A perforated hatch closes an opening in the 0.8 mm stainless front panel of a counter's machine bay. It comes off for cleaning and must lie flush with the panel. This part sits behind the panel and gives the hatch something to lie on and screw to.

With the opening's centre as datum, the opening is 221 x 190 mm and the hatch 219 x 188 mm, also 0.8 mm thick. Its 8 mm air holes reach 94 mm to each side and 79 mm up and down, and must stay free. Its only screw, an M5, is at 87 mm above centre and goes into a weld nut 10 mm across flats with a 7 mm pilot. At the bottom a catch 150 mm wide hooks behind the panel and needs free space. The hatch weighs about 0.2 kg, so the load is mainly the screw's clamping. Wet cloths and flour reach the part. We make 2,000 counters a year.

An upside-down U does it: a band across the top for the screw and a leg down each side. The bottom stays open for the hatch's catch.

Each leg is 12.5 mm wide. It reaches 5.5 mm behind the panel and leaves a 6 mm seat under the hatch's edge, 9.5 mm clear of the air holes. The band is 30.5 mm high and laps 15 mm behind the panel, which gives room for spot welds. Its lower edge is at 79.5 mm, just above the top row of holes.

Each leg runs down to 110 mm below centre: there it laps 15 mm behind the panel under the opening, and takes a spot weld clear of the catch. Beside the opening its 5.5 mm lap is too narrow for a spot weld, which needs about 10 mm. A leg that ended 16 mm higher, level with the hatch's lower edge, would hang free for 173.5 mm below the band, and 1 N at its foot would bend it back by about 5 mm.

The piece is flat, so with panel and hatch of equal thickness the hatch comes flush by itself. It is stainless 304, like the panel it is welded to, and 1.2 mm thick, to give the nut's projection weld more metal than the panel has. The 7 mm hole centres the nut. One laser cut makes the whole part, with 3 mm radii at the corners.

The part in FreeCAD (millimetres):

```python
"""Hatch ledge. Spot welded behind the panel; the hatch lies on it"""

import FreeCAD as App
import Part
from FreeCAD import Vector

DECK_T = 1.2
WELD_NUT_HOLE = 7
HATCH_SIZE = (219, 188)
HATCH_GAP = 1
HATCH_SCREW_Z = 87
LEDGE = 6
FOOT = 16  # the legs run on below the hatch, for a spot weld each

w, h = HATCH_SIZE
outer_w = w + 2 * (HATCH_GAP + LEDGE) - 1
inner_w = w - 2 * LEDGE
bottom = -h / 2 - FOOT

ledge = Part.makeBox(outer_w, FOOT + h + 16, DECK_T, Vector(-outer_w / 2, bottom, -DECK_T))
opening = Part.makeBox(
    inner_w,
    FOOT + h / 2 + HATCH_SCREW_Z - 7.5,
    DECK_T,
    Vector(-inner_w / 2, bottom, -DECK_T),
)
ledge = ledge.cut(opening)

upright = [e for e in ledge.Edges if e.BoundBox.ZLength > DECK_T / 2]
ledge = ledge.makeFillet(3, upright)

hole = Part.makeCylinder(WELD_NUT_HOLE / 2, DECK_T + 2, Vector(0, HATCH_SCREW_Z, -DECK_T - 1))
ledge = ledge.cut(hole)

result = ledge
Part.show(result)
```
